This blade peels carrots, potatoes and tomatoes in a hand peeler that is pulled by its handle, taking a skin at least 30 mm wide and at most 1.2 mm thick with a pull of up to 15 N. It must swivel freely about its own long axis between two cheeks, 1.5 mm thick and 50.8 mm apart, which have 2 mm round holes on that axis and draw about 0.4 mm closer under the pull. On the side away from the food, a stop tongue 3.2 mm wide reaches 3.1 mm in from each cheek, centred 0.8 mm towards the handle and with its near face 4 mm from the axis, and a second blade sweeps a 7.7 mm radius about a parallel axis 17.2 mm away; the edge should last two years of daily use and dishwashing, and 300,000 are needed a year.

One strip of 420 stainless does the whole job: 0.6 mm thick, stamped and arched soft, hardened to 53 HRC, then ground and passivated. It is 50 mm long, so 0.4 mm of end play remains under the pull. The end pins are 1.6 mm wide and loose in their holes, as they aren't ground after hardening.

A slot in the crown leaves two bars at 45°. The leading one rides on the skin; the other tips in by 15°, until its 30° bevel lies flat. With the edges 3.54 mm apart, the peel is 3.54 × sin 15° = 0.9 mm.

Each edge has 34 teeth, 1.1 mm apart and 0.5 mm deep, whose points are there to pierce tomato skin over 37.4 mm. Both bars are alike, so the blade can be fitted either end first. The hollow underneath takes the stop tongues, and the 4 mm bars sweep a radius of 6.1 mm, well clear of the second blade.

The model, in CadQuery:

```python
"""Serrated blade."""

from math import cos, radians, sin, tan
import cadquery as cq

BLADE_L, BLADE_T, ARCH_R, BAR_SLOPE, BAR_W, BAR_CORNER = 50, 0.6, 2.5, 45, 4, 1.5
SLOT_L, SLOT_STRAIGHT, PIN_L, PIN_W, PIN_CORNER = 43, 40, 3.8, 1.6, 0.6
TEETH, TOOTH_PITCH, TOOTH_DEPTH, BEVEL = 34, 1.1, 0.5, 30
ARCH_Z = -ARCH_R - BLADE_T / 2
EDGE_X, EDGE_Z = ARCH_R * sin(radians(BAR_SLOPE)), ARCH_Z + ARCH_R * cos(radians(BAR_SLOPE))
EDGE_L = TEETH * TOOTH_PITCH


def serration():
    """The cutting edge on a bar, from point to point."""
    return [(i % 2 * TOOTH_DEPTH, (EDGE_L - i * TOOTH_PITCH) / 2) for i in range(2 * TEETH + 1)]


def crown():
    """The arch between a blade's bars, with its pins and slot."""
    length = BLADE_L + 2 * PIN_L
    outer_x = EDGE_X + BLADE_T * sin(radians(BAR_SLOPE))
    outer_z = EDGE_Z + BLADE_T * cos(radians(BAR_SLOPE))
    arch = (
        cq.Workplane("XZ", origin=(0, length / 2, 0))
        .moveTo(EDGE_X, EDGE_Z)
        .lineTo(outer_x, outer_z)
        .threePointArc((0, BLADE_T / 2), (-outer_x, outer_z))
        .lineTo(-EDGE_X, EDGE_Z)
        .threePointArc((0, -BLADE_T / 2), (EDGE_X, EDGE_Z))
        .close()
        .extrude(length)
    )
    pins = cq.Workplane().box(PIN_W, length, 2 * ARCH_R).edges("|Z").fillet(PIN_CORNER)
    outline = cq.Workplane().box(2 * (ARCH_R + BLADE_T), BLADE_L, 2 * ARCH_R).union(pins)
    slot = cq.Workplane().box(2 * (ARCH_R + BLADE_T), SLOT_STRAIGHT, 2 * ARCH_R)
    slot_ends = (
        cq.Workplane()
        .pushPoints([(0, SLOT_STRAIGHT / 2), (0, -SLOT_STRAIGHT / 2)])
        .ellipse(-ARCH_Z * sin(radians(BAR_SLOPE)), (SLOT_L - SLOT_STRAIGHT) / 2)
        .extrude(ARCH_R, both=True)
    )
    return arch.intersect(outline).cut(slot).cut(slot_ends)


def plain_bar(width):
    return (
        cq.Workplane()
        .box(width, BLADE_L, BLADE_T, centered=(False, True, False))
        .edges("|Z and >X")
        .fillet(BAR_CORNER)
    )


def cutting_bar():
    """Serrated and bevelled."""
    run_out = (EDGE_L + 3 * TOOTH_PITCH) / 2
    points = [(-3 * TOOTH_DEPTH, run_out), *serration()[1:-1], (-3 * TOOTH_DEPTH, -run_out)]
    profile = cq.Workplane().polyline(points).close().val()
    bevel = cq.Solid.extrudeLinear(profile, [], cq.Vector(BAR_W, 0, BAR_W * tan(radians(BEVEL))))
    return plain_bar(BAR_W).cut(cq.Workplane(obj=bevel))


bar = cutting_bar().rotate((0, 0, 0), (0, 1, 0), BAR_SLOPE).translate((EDGE_X, 0, EDGE_Z))
blade = crown().union(bar).union(bar.rotate((0, 0, 0), (0, 0, 1), 180))

result = blade
```
